The base of a diesel generator set is a tray that must hold 77 litres of spilt fuel, and it needs a floor between two channel rails, whose 3 thick feet leave 717 clear, and two end walls 1,951 apart. The floor carries a full fuel tank of about 66 kg and a 16 kg battery, stiffened by channel ribs welded underneath, while engine and alternator rest on the rails; fork arms pass below, so the floor itself may not hang below the rails' feet. Measured from the front wall's inside and the centre line, a drain boss with a 28 spigot enters from below at 1,895.5 and 200 and must empty the tray completely, and a 25 rain pipe passes at 22.5 and 200; 1,200 floors are needed a year, for outdoor use.

The floor has to be tight first and strong second, because the heavy machinery stands on the rails. It is one flat sheet of S235, laser-cut to 1,951 x 717, welded in and powder-coated with the base. It butts against the rails' feet and the end walls, with its underside level with the feet, so the fork arms meet no step and a weld can run along all four edges.

The sheet is 2 thick. It weighs 1,951 x 717 x 2 x 7.85e-6 = 22 kg; 3 thick would add 11 kg to a part that takes no lifting load, and the ribs already stiffen it.

There are only two holes, since every further one could leak. They are 28.2 and 25.2 across, 0.1 clear all round spigot and pipe, which leaves a narrow gap for the weld to close. The boss's spigot fills the sheet's thickness and ends flush with the top, so no rim holds liquid back. Even so, the tray does not empty completely: the sheet lies level, with no fall to the drain, and its own weight makes it sag by 0.5 or more between the last rib and the rear wall, so puddles stay. No floor within the brief cures this. It may not hang below the rails' feet, so a fall can only come from raising the rest of the sheet: 1 in 100 to the drain lifts it by 1,895.5 / 100 = 19 at the front wall, and the fuel tank that stands there has only 13 free above it.

The lead engineer has to choose. Either the tank becomes 19 lower, which costs it nearly 9 litres, and the rails are changed to meet a floor that falls to the drain from all sides; or the floor stays level and it is accepted that the drain alone does not empty the tray. Until that is settled the floor is level, and the set's manual must have it drained with the front raised by 1 in 50, which is 39 over the floor's length, and the 15 ml or so that then stay between drain and rear wall wiped up.

The model, in build123d:

```python
"""Base floor, where it lies in the set: x = 0 is 4.5 ahead of the front wall's inside, y = 0 is the centre line, z = 0 is the ground, 85 below the floor."""

from build123d import *

LENGTH = 1960
HALF = 400
SKIN = 1.5
INNER, BACK = HALF - SKIN, LENGTH - SKIN  # inside of the panels, outside of the base
BASE_T = 3
BASE_Z = 85
RAIL_X = (SKIN + BASE_T, BACK - BASE_T)
RAIL_FOOT_W = 40
FLOOR_T = 2
FLOOR_Z = BASE_Z + FLOOR_T
DRAIN_AT = (1900, 200, FLOOR_Z)
DRAIN_BOSS = (28, 14)
RAIN_PIPE_AT = (27, 200)
RAIN_PIPE_D = 25
Z = Vector(0, 0, 1)
CUT = Mode.SUBTRACT


def centred(size, mid=0):
    return mid - size / 2, mid + size / 2


def block(xs, ys, zs, r=0, along=None, mode=Mode.ADD):
    """A box between limits, with its edges (or those along one axis) rounded."""
    spans = (xs, ys, zs)
    with BuildPart(mode=Mode.PRIVATE) as box:
        with Locations(Vector(*(sum(span) / 2 for span in spans))):
            Box(*(abs(b - a) for a, b in spans))
        if r:
            fillet(box.edges().filter_by(along) if along else box.edges(), r)
    add(box.part, mode=mode)


def rods(points, way, d, length, mode=Mode.ADD):
    """Round bosses, or holes, from each point along way."""
    with BuildSketch(*[Plane(origin=p, z_dir=way) for p in points]) as circles:
        Circle(d / 2)
    extrude(circles.sketch, amount=length, mode=mode)


with BuildPart() as floor:
    block(RAIL_X, centred(2 * (INNER - RAIL_FOOT_W)), (BASE_Z, FLOOR_Z))
    rods([DRAIN_AT], -Z, DRAIN_BOSS[0] + 0.2, FLOOR_T, CUT)
    rods([(*RAIN_PIPE_AT, FLOOR_Z)], -Z, RAIN_PIPE_D + 0.2, FLOOR_T, CUT)

result = floor.part
```
